A robot's forearm housing is an open tub with the telescope drive and electronics inside; this part closes it. The datum is the elbow axis: x toward the hand, z up.

- The tub's outline has corners at (-207, -55), (244, -55), (244, 67), (122, 67), (62, 185), (-263, 185) and (-266, 72). They are R4, except the two at x 244, which are sharp, and the inner one at (122, 67), which is R11.
- Its wall is 8 mm thick, with M4 threads along the middle at (-186.7, -51), (-48.9, -51), (88.9, -51), (226.7, -51), (223.3, 63), (109.8, 82.2), (67.9, 164.5), (-99.8, 181), (-243.2, 181), (-261.7, 83.6).
- The tub has no wall at x 244: from z -47 to 59 it is open there. The neighbouring guide butts against that end, and stands 4 mm proud of the tub.
- The cover also closes the telescope's slideway: an acetal shoe runs along its inner face, with 0.3 mm of play.
- Rain; opened for service; edges safe to touch. 40 a year.

The guide next door stands 4 mm proud, so a 4 mm plate brings the whole side flush and leaves no step to snag on. In 6061 that is also stiff enough to press a film of liquid gasket between ten screws. At x 244, though, there is no wall to press it on, and a plate as long as the tub would touch the guide, with no gap for powder coat or a seal: rain could get in. So that edge stands back by 0.5 mm, at x 243.5. Once the plate is screwed down, the gap is filled from outside with liquid gasket. The telescope stays drawn in until that has set, as the shoe runs right up to the guide.

Everywhere else the outline copies the tub exactly. An overhang would catch on things, and anything smaller would uncover the wall, which is only 8 mm wide.

That narrow wall also decides how the holes are made. Their centres lie 4 mm from the edge, so a 4.5 mm hole leaves only 1.75 mm of metal outside it. I let the laser cut the outline and drill these holes afterwards, so that no cut heats so thin a strip. A button head of 7.6 mm still sits just inside the edge.

The router breaks the outer edges for the hand, and powder coat finishes the plate. The inner face is masked, since the shoe would wear the coat off there.

The part in FreeCAD (millimetres):

```python
"""Elbow cover."""

import math
import FreeCAD as App
import Part
from FreeCAD import Vector

COVER_T = 4
FORE_LEFT = 138
FORE_WALL = 8
SLIDE_Z = 6
FORE_HALF = 61
STROKE = 390
ELBOW_TOP = 185
SEAM_GAP = 0.5  # between the plate and the guide, filled with liquid gasket
THREAD = {3: (0.5, 3.4, 5.5, 2.5), 4: (0.7, 4.5, 7, 3), 5: (0.8, 5.5, 8.5, 4), 6: (1, 6.6, 10, 5),
          8: (1.25, 9, 13, 6), 10: (1.5, 11, 16, 8), 12: (1.75, 13.5, 18, 10)}


def polar(r, degrees, centre=(0, 0)):
    return centre[0] + r * math.cos(math.radians(degrees)), centre[1] + r * math.sin(math.radians(degrees))


def tangent(a, b):
    """The straight run from circle a to circle b, (u, v, r) each: its ends, and the angle of its outward normal."""
    normal = math.degrees(math.atan2(b[1] - a[1], b[0] - a[0]) - math.acos((a[2] - b[2]) / math.dist(a[:2], b[:2])))
    return polar(a[2], normal, a), polar(b[2], normal, b), normal


def edges_round(circles, y):
    """Lines and arcs that run anticlockwise round circles; a negative radius is a hollow, 0 a sharp corner."""
    runs = [tangent(a, b) for a, b in zip(circles, circles[1:] + circles[:1])]
    edges = []
    for k, (start, end, normal) in enumerate(runs):
        circle = circles[k]
        turn = (normal - runs[k - 1][2]) % 360 - 360 * (circle[2] < 0)
        if circle[2] and 0.01 < abs(turn) < 359.99:
            arc = [Vector(u, y, v) for u, v in (runs[k - 1][1], polar(circle[2], normal - turn / 2, circle), start)]
            edges.append(Part.Arc(*arc).toShape())
        if math.dist(start, end) > 1e-4:
            edges.append(Part.LineSegment(Vector(start[0], y, start[1]), Vector(end[0], y, end[1])).toShape())
    return edges


def corner_circles(points):
    """The circles that round the corners (u, v, r) of an anticlockwise polygon."""
    circles = []
    for before, p, after in zip(points[-1:] + points, points, points[1:] + points[:1]):
        if len(p) == 2:
            circles.append((*p, 0))
            continue
        a, b = ((Vector(*q[:2], 0) - Vector(*p[:2], 0)).normalize() for q in (before, after))
        centre = Vector(*p[:2], 0) + (a + b) * (p[2] / abs(a.cross(b).z))
        circles.append((centre.x, centre.y, math.copysign(p[2], b.cross(a).z)))
    return circles


def inset(circles, by):
    """The same closed outline, moved inward; corners that are too tight for that become sharp."""
    normals = [tangent(a, b)[2] for a, b in zip(circles, circles[1:] + circles[:1])]
    moved = []
    for k, (u, v, r) in enumerate(circles):
        half = ((normals[k] - normals[k - 1] + 180) % 360 - 180) / 2
        moved.append((u, v, r - by) if r > by or r < 0 else (*polar((r - by) / math.cos(math.radians(half)), normals[k] - half, (u, v)), 0))
    return moved


def on_edge(a, b, share, y):
    """A place on the straight run between two circles of a side outline."""
    start, end, normal = tangent(a, b)
    x, z = (p + (q - p) * share for p, q in zip(start, end))
    return Vector(x, y, z)


FORE_LOW = SLIDE_Z - FORE_HALF
FORE_HIGH = SLIDE_Z + FORE_HALF
SHOE_X = -146
HOUSING_END = SHOE_X + STROKE
ELBOW_LINE = corner_circles([(-207, FORE_LOW, 4), (HOUSING_END, FORE_LOW), (HOUSING_END, FORE_HIGH), (122, FORE_HIGH, 11), (62, ELBOW_TOP, 4), (-263, ELBOW_TOP, 4), (-266, 72, 4)])
ELBOW_WALL = inset(ELBOW_LINE, FORE_WALL / 2)
COVER_LINE = [(min(x, HOUSING_END - SEAM_GAP), z, r) for x, z, r in ELBOW_LINE]  # the tub's outline, but short of the guide
ELBOW_COVER_SCREWS = [on_edge(ELBOW_WALL[k], ELBOW_WALL[(k + 1) % 7], share, FORE_LEFT) for k, shares in (
    (0, (0.04, 0.35, 0.66, 0.97)), (2, (0.15,)), (3, (0.1, 0.85)), (4, (0.5, 0.95)), (5, (0.9,))) for share in shares]

plate = Part.Face(Part.Wire(edges_round(COVER_LINE, FORE_LEFT))).extrude(Vector(0, COVER_T, 0))
holes = [Part.makeCylinder(THREAD[4][1] / 2, COVER_T, at, Vector(0, 1, 0)) for at in ELBOW_COVER_SCREWS]

result = plate.cut(holes)
Part.show(result)
```
